A profile rail 34 mm wide runs along the top of a 200 mm wide box beam, and this piece lies between them for 5,500 mm, from 110 mm inside the beam's outer end to its joint with the next beam. The rail is held by M8 x 35 screws every 80 mm, the first 40 mm from the outer end; their heads bear 17 mm above the rail's underside. Between piece and rail comes a bed of cast epoxy, nominally 4 mm thick, which also forms a shoulder along one side of the rail. The near face of a sensor target stands 44 mm outside the rail's centre line. Each guide block presses down with up to 9.5 kN. Twelve pieces are made a year.

The epoxy bed gives the accuracy, so this can be a plain S235 flat bar, straightened and welded to the beam without milling.

The thickness comes from the screws. Of their 35 mm, 17 mm lie in the rail and 4 mm in the bed, which leaves 14 mm of thread. A 15 mm bar takes all of it, more than one and a half times the diameter.

The width is 50 mm. With the rail on the middle line, 8 mm remain beside it for the shoulder, and the bar's edge stays 19 mm from the sensor target.

It has 69 M8 threads on one line at 80 mm pitch. The last lies 20 mm from the inner end, so the pitch carries on across the joint to the next bar. They are tapped after welding, so that heat cannot pull them out of line.

The part in CadQuery (millimetres):

```python
"""Near rail seat. The origin is the middle of its underside; its outer end lies at -x."""

import cadquery as cq

SEAT_BAR = 15
COLUMN_X = (0, 4100, 8600, 12600)
TRACK_START = -1400
TRACK_L = 16000
SEAT_CUTS = (TRACK_START, *COLUMN_X[1:3], TRACK_START + TRACK_L)
FRONT_SEAT_W = 50
RAIL_PITCH = 80


def row(length, pitch):
    """Even places about 0, half a pitch or more from each end."""
    count = int(length // pitch)
    return [pitch * (k - (count - 1) / 2) for k in range(count)]


def seat_bar(length, width, diameter, places):
    """Flat bar with its threads. Drill and tap run on into the tube under it, where the holes are left undrawn."""
    return (
        cq.Workplane("XY")
        .box(length, width, SEAT_BAR, centered=(True, True, False))
        .faces(">Z")
        .workplane(origin=(0, 0, SEAT_BAR))
        .pushPoints(places)
        .hole(diameter)
    )


k = 0

start, end = (cut - TRACK_START - TRACK_L / 2 for cut in SEAT_CUTS[k : k + 2])
taps = [(x - (start + end) / 2, 0) for x in row(TRACK_L, RAIL_PITCH) if start < x < end]

result = seat_bar(end - start, FRONT_SEAT_W, 8, taps)
```
